This is the foot of a 20-tonne hydraulic bottle jack, and it links reservoir, pump, ram and valves with oil passages. Measured from the ram's axis at ground level, the cylinder (M72 × 2, 69 mm pilot) seats 20 mm up, and the reservoir's 112 mm shell stands on a 2.5 mm packing 32 mm up. The pump's axis is 74 mm to the side: its 19 mm valve cartridge seats 16 mm up, under an M22 × 1.5 barrel. An 8 mm link pin lies 21.5 mm behind the pump's axis and 20 mm up, and pulls upward with 5.1 kN. A release screw (M10 × 1, ball seat 27 mm in) and an overload valve (M12 × 1, seat 35 mm in) must be reached from the front. The load is 196 kN, oil pressure reaches 76 MPa, and the jack stands outdoors on hard ground. We need 50,000 a year.

Bosses, ribs and crossing passages in one piece, 50,000 times a year, call for a sand casting. I use ductile iron, machined on the seats and painted elsewhere, with 1.5 degrees of draft.

The plate is 127 × 144 mm, so the load averages about 11 MPa on the ground. Most of it passes straight down under the cylinder, and four ribs tie the plate to a 121 mm ring. A collar rises to 44 mm to give the cylinder's thread its length.

Every passage is a straight drilling no deeper than ten times its diameter. The delivery drilling runs 8 mm above the ground, and its outer end is threaded for a plug. The two valve ports slope down 18 degrees: their mouths sit 25 mm up, where a tool can reach, yet the overload port meets the delivery drilling low down. The pump's bore and both valve ports have a 30 degree lead-in for their O-rings. The plate's corners are not meant to carry the load alone.

CAD program (CadQuery, mm):

```python
"""Base."""

from math import cos, radians, sin, sqrt, tan
import cadquery as cq

DRAFT, BLEND = 1.5, 1.5
PLATE_W, PLATE_FRONT, PLATE_BACK, PLATE_H, FRONT_R, BACK_R = 127, -80, 64, 9.5, 19, 26
RIM, RECESS = 6, 1.5
RING_D, RING_H = 121, 36
COLLAR_D, COLLAR_H = 84, 44  # carries the cylinder's thread
PAD_X, PAD_W, PAD_H = -66, 34, 31  # the casting is gated here
RIB_R, RIB_H = 3, 31
RIBS = ((-51, 82), (-129, 82), (48, 69), (132, 69))  # angle and reach
PUMP_X, BOSS_D, BOSS_H, WEB_FRONT, WEB_BACK = 74, 31, 45, -14.5, 10
PLUG_REACH, PLUG_TURN, PLUG_PAD_R = 19, 15, 6.5  # from the pump's axis; the pad is raised to hold the plugs of both suction and delivery drillings
LUG_W, LUG_R, LUG_Y, LUG_Z, LUG_DRILL = 17.5, 10, 21.5, 20, 27  # link lug; its drill runs on into the ring, to clear the pin's end
FLOOR_Z, PILOT_D, PILOT_H, RELIEF_W = 20, 69, 3, 4
SUMP_D, SUMP_Z = 42, 16.5  # takes the ram's foot
GROOVE_D, GROOVE_W, GROOVE_Z = 109, 5.5, 32  # for the reservoir's foot
DELIVERY_Z, SUCTION_Z, WELL_R, WELL_D = 8, 20.5, 46.5, 4  # wells lead up into the reservoir
OUTLET_R, OUTLET_SEAT, DRAIN_Y = 28.5, 5.5, -27.5
CARTRIDGE_D, CARTRIDGE_SEAT = 19, 16
PORT_Y, PORT_TILT, PORT_R, OVERLOAD_X = -66, 18, 9.5, 22
JUNCTION_Y = (OVERLOAD_X - PUMP_X) * tan(radians(PLUG_TURN))  # the overload port meets the delivery drilling
PORT_Z = DELIVERY_Z + (JUNCTION_Y - PORT_Y) * tan(radians(PORT_TILT))
RELEASE_SEAT, OVERLOAD_FLOOR = 27, 35
RELEASE_HOLE = 4
OUTLET_HOLE = 3.6
POCKET_D = 5.5
RELEASE_BORE, OVERLOAD_BORE = (11, 8.5), (12.5, 6.5)  # diameter and depth
LEAD_IN, LEAD_IN_ANGLE = 0.5, 30  # a side, where an O-ring enters its bore
RELEASE_M, OVERLOAD_M, SEAT_M, BARREL_M, PLUG_M, SET_M, CYLINDER_M = (10, 1), (12, 1), (8, 1), (22, 1.5), (8, 1), (10, 1.5), (72, 2)  # diameter and pitch
DELIVERY_D = 7.5
PLUG_SEAT = 13.5
POINT = 0.3  # height of a drill's point, in diameters
TANK_D = 112
PIN_HOLE = 8.3
SEAT_SHANK = 7


def port(x):
    """The mouth of a valve port; its z points inward."""
    return cq.Plane((x, PORT_Y, PORT_Z), (1, 0, 0), (0, cos(radians(PORT_TILT)), -sin(radians(PORT_TILT))))


def plugged(z):
    """The mouth of a drilling that crosses the pump's axis; its z points inward."""
    way = cq.Vector(cos(radians(PLUG_TURN)), sin(radians(PLUG_TURN)), 0)
    return cq.Plane(cq.Vector(PUMP_X, 0, z) + way * PLUG_REACH, (0, 0, 1), way * -1)


def crossing(r):
    """Where those drillings first come within r of the ram's axis."""
    along = PUMP_X * cos(radians(PLUG_TURN)) - sqrt(r**2 - (PUMP_X * sin(radians(PLUG_TURN))) ** 2)
    return PUMP_X - along * cos(radians(PLUG_TURN)), -along * sin(radians(PLUG_TURN))


def downward(x, y, z):
    return cq.Plane((x, y, z), (1, 0, 0), (0, 0, -1))


def port_z(y):
    return PORT_Z - (y - PORT_Y) * tan(radians(PORT_TILT))


def seat(d, hole, depth):
    """The drilling whose point leaves a seat's edge at that depth."""
    return d, depth - POINT * (d - hole)


OVERLOAD_WELL_Y = -sqrt(WELL_R**2 - OVERLOAD_X**2)
CORE_D, CORE_DEPTH = BARREL_M[0] - BARREL_M[1], 15.5
PASSAGES = {
    "pump": (downward(PUMP_X, 0, BOSS_H), [(CORE_D, CORE_DEPTH), (CARTRIDGE_D, BOSS_H - CARTRIDGE_SEAT), (5, BOSS_H - DELIVERY_Z)], [(BARREL_M, 13)]),
    "delivery": (plugged(DELIVERY_Z), [seat(8.5, DELIVERY_D, PLUG_SEAT), (DELIVERY_D, 71.5)], [(SET_M, 10.5)]),
    "suction": (plugged(SUCTION_Z), [(7, 14), (5.5, 50)], [(PLUG_M, 12)]),
    "release": (port(0), [RELEASE_BORE, (9, 21), seat(7, RELEASE_HOLE, RELEASE_SEAT), (RELEASE_HOLE, 38)], [(RELEASE_M, 19)]),
    "overload": (port(OVERLOAD_X), [OVERLOAD_BORE, (11, OVERLOAD_FLOOR), (7, 55)], [(OVERLOAD_M, 16), (SEAT_M, OVERLOAD_FLOOR + SEAT_SHANK + 2)]),
    "outlet": (downward(*crossing(OUTLET_R), FLOOR_Z), [seat(POCKET_D, OUTLET_HOLE, OUTLET_SEAT), (OUTLET_HOLE, 9.5)], []),
    "drain": (downward(0, DRAIN_Y, FLOOR_Z), [(WELL_D, FLOOR_Z - port_z(DRAIN_Y))], []),
    "suction well": (downward(*crossing(WELL_R), RING_H), [(WELL_D, RING_H - SUCTION_Z)], []),
    "release well": (downward(0, -WELL_R + 1, RING_H), [(WELL_D, RING_H - port_z(-WELL_R))], []),
    "overload well": (downward(OVERLOAD_X, OVERLOAD_WELL_Y, RING_H), [(WELL_D, RING_H - port_z(OVERLOAD_WELL_Y))], []),
}
FLAT_FLOORS = (BOSS_H - CARTRIDGE_SEAT, OVERLOAD_FLOOR)  # the depths at which cartridge and overload seat bear
LEAD_INS = {"pump": (CARTRIDGE_D, CORE_DEPTH + POINT * (CORE_D - CARTRIDGE_D - 2 * LEAD_IN)), "release": (RELEASE_BORE[0], 0), "overload": (OVERLOAD_BORE[0], 0)}  # bore, and depth of its mouth
LEAD_IN_L = LEAD_IN / tan(radians(LEAD_IN_ANGLE))
LUG_HOLE = cq.Plane((PUMP_X + LUG_W / 2, LUG_Y, LUG_Z), (0, 1, 0), (-1, 0, 0))


def turned(*points):
    """A round piece, from the (diameter, z) points of half its section."""
    return cq.Workplane("XZ").polyline([(d / 2, z) for d, z in points]).close().revolve(360, (0, 0, 0), (0, 1, 0))


def drilling(mouth, d, depth, point=POINT):
    return turned((0, -1), (d, -1), (d, depth), (0, depth + point * d)).val().moved(cq.Location(mouth))


def arch(plane, origin, r, drop):
    """A round-topped section with drafted sides."""
    a = radians(DRAFT)
    side, foot = (r * cos(a), r * sin(a)), r / cos(a) + drop * tan(a)
    return (
        cq.Workplane(plane, origin=origin)
        .moveTo(-side[0], side[1])
        .lineTo(-foot, -drop)
        .lineTo(foot, -drop)
        .lineTo(*side)
        .threePointArc((0, r), (-side[0], side[1]))
        .close()
    )


def pad(x, y, w, length, h):
    """A drafted block with rounded edges."""
    outline = cq.Sketch().rect(w, length).vertices().fillet(2 * BLEND).reset()
    return cq.Workplane(origin=(x, y, 0)).placeSketch(outline).extrude(h, taper=DRAFT).edges(">Z").fillet(BLEND)


def plate_outline(z, inset=0):
    """The plate's outline at height z, drawn in by inset."""
    outline = (
        cq.Sketch()
        .rect(PLATE_W - 2 * inset, PLATE_BACK - PLATE_FRONT - 2 * inset)
        .vertices("<Y")
        .fillet(FRONT_R - inset)
        .reset()
        .vertices(">Y")
        .fillet(BACK_R - inset)
        .reset()
    )
    return cq.Workplane(origin=(0, (PLATE_FRONT + PLATE_BACK) / 2, z)).placeSketch(outline)


def blended(body, feature, r):
    """The body with a feature added, and a fillet where the two meet."""
    old = cq.Compound.makeCompound(body.edges().vals() + feature.edges().vals())

    def is_new(edge):
        middle = edge.positionAt(0.5)
        return middle.z > 1 and cq.Vertex.makeVertex(*middle.toTuple()).distance(old) > 1e-3

    return body.union(feature).edges().filter(is_new).fillet(r)


def base_casting():
    floor_z = PLATE_H - RECESS
    plate = (
        plate_outline(0)
        .extrude(PLATE_H, taper=DRAFT)
        .cut(plate_outline(floor_z, RIM + RECESS).extrude(RECESS, taper=-45))
        .edges()
        .filter(lambda e: min(abs(e.Center().z - PLATE_H), abs(e.Center().z - floor_z)) < 0.01)
        .fillet(BLEND)
    )

    ports = (
        arch("XZ", (0, -45, PORT_Z), PORT_R, PORT_Z)
        .extrude(30)
        .union(arch("XZ", (OVERLOAD_X, -45, PORT_Z), PORT_R, PORT_Z).extrude(30))
        .union(cq.Workplane(origin=(OVERLOAD_X / 2, -60, 0)).box(OVERLOAD_X, 30, PORT_Z + 3, centered=(True, True, False)))
        .edges("|Y")
        .filter(lambda e: PORT_Z + 2 < e.Center().z < PORT_Z + 4)
        .fillet(BLEND)
        .cut(cq.Workplane(port(0)).rect(200, 200).extrude(-50))
    )
    ports = ports.faces("<Y").edges().filter(lambda e: e.Center().z > 1).fillet(BLEND)

    boss = cq.Workplane(origin=(PUMP_X, 0, 0)).circle(BOSS_D / 2).extrude(BOSS_H, taper=DRAFT).edges(">Z").fillet(BLEND)

    plug_face = cq.Plane((PLUG_REACH, 0, 0), (0, 1, 0), (-1, 0, -tan(radians(DRAFT))))
    plugs = (
        arch("YZ", (PLUG_REACH, 0, SUCTION_Z), PLUG_PAD_R, SUCTION_Z)
        .extrude(-14)
        .cut(cq.Workplane(plug_face).rect(200, 200).extrude(-50))
        .rotate((0, 0, 0), (0, 0, 1), PLUG_TURN)
        .translate((PUMP_X, 0, 0))
    )

    ribs = []
    for angle, reach in RIBS:
        slope = cq.Vector(reach - TANK_D / 2, 0, PLATE_H - RECESS - RIB_H)
        end = cq.Face.makeFromWires(arch("YZ", (TANK_D / 2, 0, RIB_H - RIB_R), RIB_R, RIB_H).val())
        rib = cq.Workplane(obj=cq.Solid.extrudeLinear(end, slope.normalized() * (slope.Length + 5)))
        rib = rib.cut(cq.Workplane().rect(400, 400).extrude(-100))
        ribs.append(rib.rotate((0, 0, 0), (0, 0, 1), angle))

    ring = (  # with the web that leads to the pump
        cq.Sketch()
        .circle(RING_D / 2)
        .push([(PUMP_X / 2, (WEB_FRONT + WEB_BACK) / 2)])
        .rect(PUMP_X, WEB_BACK - WEB_FRONT)
        .reset()
        .clean()
        .vertices(cq.selectors.BoxSelector((RING_D / 3, -RING_D, -1), (RING_D / 2, RING_D, 1)))
        .fillet(3)
        .reset()
    )
    casting = (
        cq.Workplane()
        .placeSketch(ring)
        .extrude(RING_H, taper=DRAFT)
        .edges(">Z")
        .filter(lambda e: e.Center().x < PUMP_X - 1)
        .fillet(BLEND)
        .union(cq.Workplane(origin=(0, 0, RING_H)).circle(COLLAR_D / 2).extrude(COLLAR_H - RING_H, taper=DRAFT))
    )
    around = COLLAR_D / 2 + 1
    casting = casting.edges(
        cq.selectors.BoxSelector((-around, -around, RING_H - 1), (around, around, RING_H + 1), boundingbox=True)
    ).fillet(2)

    gate = pad(PAD_X + 9, 0, 18, PAD_W, PAD_H)
    lug = pad(PUMP_X, LUG_Y - 5, LUG_W, 2 * LUG_R + 10, LUG_Z + LUG_R)
    for feature, r in ((ports, 1.2), (gate, BLEND), (boss, BLEND), (plugs, 1.2), (lug, 1.2), *((rib, 2) for rib in ribs)):
        casting = blended(casting, feature, r)

    # the blend into the plate; it ends under the rim, clear of the ring
    foot = casting.union(cq.Workplane().circle(PUMP_X + 2 * PLUG_REACH).extrude(floor_z))
    floor = foot.faces("|Z").filter(lambda f: 1 < f.Center().z < PLATE_H).val()
    foot = foot.newObject([e for wire in floor.innerWires() for e in wire.Edges()]).fillet(1)
    foot = foot.intersect(plate_outline(0, RIM / 3).extrude(PLATE_H + 1))
    return casting.union(foot).union(plate)


base = base_casting()
d, pilot = CYLINDER_M[0], FLOOR_Z + PILOT_H
base = base.cut(
    turned((0, SUMP_Z), (SUMP_D, SUMP_Z), (SUMP_D, FLOOR_Z), (PILOT_D, FLOOR_Z), (PILOT_D, pilot), (d + 0.5, pilot), (d + 0.5, pilot + RELIEF_W),
           (d, pilot + RELIEF_W), (d, COLLAR_H), (0, COLLAR_H))
)
inner, outer = GROOVE_D - GROOVE_W, GROOVE_D + GROOVE_W
base = base.cut(turned((inner, GROOVE_Z), (outer, GROOVE_Z), (outer, RING_H), (inner, RING_H)))
for mouth, drills, threads in PASSAGES.values():
    for d, depth in drills:
        base = base.cut(drilling(mouth, d, depth, 0 if depth in FLAT_FLOORS else POINT))
    for (d, _), depth in threads:
        base = base.cut(drilling(mouth, d, depth, 0))
for name, (d, depth) in LEAD_INS.items():
    cone = turned((0, depth), (d + 2 * LEAD_IN, depth), (d, depth + LEAD_IN_L), (0, depth + LEAD_IN_L))
    base = base.cut(cone.val().moved(cq.Location(PASSAGES[name][0])))
base = base.cut(drilling(LUG_HOLE, PIN_HOLE, LUG_DRILL))

result = base
```
